On each rotor, two folding blades pivot between the hub and a part that closes it from above. Design that upper part. The origin is the rotor axis, on the hub's top face.

The pivots stand 22 mm either side. Each is an M4 screw from above, through a steel bush that ends level with the hub's top. A 10 mm wave spring round each bush pushes up with 38 N. At 5,500 rpm each blade pulls outward with 0.82 kN, of which about 0.31 kN reaches this part.

Two M3 screws fix the hub to the motor, 10.4 mm from the axis, square to the line of pivots. Their 5.7 mm heads lie lower down and must stay reachable from above. It spins in rain, and must be light and balanced. 600 a year.

The two blade pulls oppose each other, so the part is a flat tie in tension. I cut it by laser from 2.5 mm 6061, then tumble and anodise it. A symmetrical outline keeps it balanced.

It is a round-ended strip, 58 × 14 mm, with 4.2 mm holes 44 mm apart. The 14 mm width covers the 10 mm springs and leaves about 0.5 mm beside the motor screws' heads, so the whole propeller comes off without opening the pivots.

A 7 × 21 mm slot in the middle saves almost a gram. The two strips beside it total 17.5 mm², so 0.31 kN gives 18 MPa. At the pivot holes it is 13 MPa.

The model, in CadQuery:

```python
"""Hub cover."""

import cadquery as cq

PIVOT_R = 22
HUB_WINDOW = 21
HUB_COVER_W = 14
HUB_COVER_T = 2.5

PIVOTS = [(0, PIVOT_R), (0, -PIVOT_R)]

result = (
    cq.Workplane("XY")
    .slot2D(2 * PIVOT_R + HUB_COVER_W, HUB_COVER_W, 90)
    .extrude(HUB_COVER_T)
    .cut(cq.Workplane("XY").pushPoints(PIVOTS).circle(4.2 / 2).extrude(HUB_COVER_T))
    .cut(cq.Workplane("XY").slot2D(HUB_WINDOW, 7, 90).extrude(HUB_COVER_T))
)
```
